When the ball screw of a vertical or sloping drive is taken out, nothing holds its carriage. Vacuum and weight then pull it along with about 100 N. This part catches it if the normal stop is missing or gives way. One sits at each end of a guide rod, so we need twenty a year.

The rod is ground to 7.99 mm and stands between a flange and a head plate. The carriage has a 10 mm hole round the rod at either face. In normal use other stops halt it 18 mm from the flange and 18 mm from the head plate; this part must not touch it then, but should catch it soon after if they don't. The pull is towards the flange. The stop there is a sleeve pressed into the flange, which stays when the screw is out, so this part only backs it up. The stop at the head plate goes with the screw and its nut, and this part is then the only one at that end.

Washers 10 mm across lie on the flange with their centres 13.1 mm from the rod's axis. The rod is too hard to drill, and the part must come off with a hand key.

The collar is 17.5 mm long and rests against the flange or the head plate. The normal stops therefore act 0.5 mm earlier, and a caught carriage pushes straight into the plate behind, not on the set screw.

Its diameter is 16 mm. The nearest washer leaves 13.1 - 5 = 8.1 mm of radius, so it just clears. Against the carriage's 10 mm hole, and inside the collar's 0.5 mm chamfer, a ring of 98 mm² remains. At 100 N that is 1 MPa.

It is turned from 303 stainless bar, which cuts freely and doesn't rust against the rod. The bore is reamed to 8.02 mm, so it slides on by hand. One M4 thread at mid-length takes a set screw that only keeps the collar in place. Both ends are alike, so it fits either way up.

CAD program (build123d, mm):

```python
"""Stop collar."""

from build123d import *

BREAK = 0.5  # edge breaks and lead-ins
FIT = 0.04  # play of a pilot or journal; half of it is added to the bore here
ROD_D = 8
STOP_D, STOP_L = 16, 17.5  # the collars, which catch the carriage if a normal stop is missing or gives way
LOW = (Align.CENTER, Align.CENTER, Align.MIN)
HIGH = (Align.CENTER, Align.CENTER, Align.MAX)


def facing(points, way):
    return [Plane(origin=p, z_dir=way).location for p in points]


def boss(d, z0, z1):
    with Locations((0, 0, z0)):
        Cylinder(d / 2, z1 - z0, align=LOW)


def bore(d, z0, z1):
    with Locations((0, 0, z0)):
        Cylinder(d / 2, z1 - z0, align=LOW, mode=Mode.SUBTRACT)


def holes(places, d, depth):
    with Locations(*places):
        Cylinder(d / 2, depth, align=HIGH, mode=Mode.SUBTRACT)


with BuildPart() as collar:
    boss(STOP_D, 0, STOP_L)
    bore(ROD_D + FIT / 2, 0, STOP_L)
    chamfer(collar.edges().filter_by(GeomType.CIRCLE), BREAK)
    holes(facing([(STOP_D / 2, 0, STOP_L / 2)], (1, 0, 0)), 4, STOP_D / 2)

result = collar.part
```
